Two discs meet inside each vacuum interrupter of a 12 kV breaker. This is the moving one; when it parts under load, an arc burns between them until the current passes zero. Positions are from its back face, in mm.

- Stem: shoulder 22 across, with a spigot 12 across and 2 high.
- A collar 28 across stands 2.5 behind the back face.
- Fixed contact: 45 across, its face at 17 when open. The stroke is 9.
- Seen on its face, the fixed contact's four slots run out clockwise, along lines 11 off its axis. They cut it into petals.
- Vapour shield round both: 58 inside.
- Carries 630 A, breaks 20 kA, makes 50 kA peak; pressed with 2,270 N.
- High vacuum; joined to its stem in a furnace.
- 9,000 a year, each for 10,000 operations.

An arc of 20 kA that stood still would melt a pit into the face, so the disc has to keep it moving. Four slots, 2.5 mm wide, cut it into petals and run out anticlockwise as seen on the face. Opposite the fixed contact's slots the petals then coincide. Current flows out along one petal and back along the other, and this loop drives the arc round the rim.

The middle of the face is sunk by 1 mm over 16 mm. The discs touch only outside that, so the arc doesn't start at the centre, where nothing would push it.

At 45 mm across the disc stays 6.5 mm off the shield. It is 8 mm thick, which leaves the 9 mm gap. The front rim is rounded to 2.5 mm to ease the field there. A socket 2.1 mm deep takes the stem's spigot.

Copper-chromium carries the current well and resists welding. Chromium hardly dissolves in copper, so the disc is sintered from powder and then turned.

CAD program (CadQuery, mm):

```python
"""Contact. Four slots drive the arc round the rim."""

import cadquery as cq

CONTACT_D = 45
CONTACT_T = 8
SPIGOT_D = 12
SPIGOT = 2
BRAZE_GAP = 0.1

socket = (SPIGOT_D + BRAZE_GAP) / 2
part = (
    cq.Workplane("XZ")
    .moveTo(0, SPIGOT + BRAZE_GAP)
    .lineTo(socket, SPIGOT + BRAZE_GAP)
    .lineTo(socket, 0.5)
    .lineTo(socket + 0.5, 0)
    .lineTo(CONTACT_D / 2 - 1, 0)
    .tangentArcPoint((CONTACT_D / 2, 1), relative=False)
    .lineTo(CONTACT_D / 2, CONTACT_T - 2.5)
    .tangentArcPoint((CONTACT_D / 2 - 2.5, CONTACT_T), relative=False)
    .lineTo(8, CONTACT_T)
    .lineTo(7, CONTACT_T - 1)
    .lineTo(0, CONTACT_T - 1)
    .close()
    .revolve(360, (0, 0, 0), (0, 1, 0))
)

slot = cq.Workplane("XY").center(11, 13).slot2D(24, 2.5, 90).extrude(CONTACT_T)
for k in range(4):
    part = part.cut(slot.rotate((0, 0, 0), (0, 0, 1), 90 * k))

result = part
```
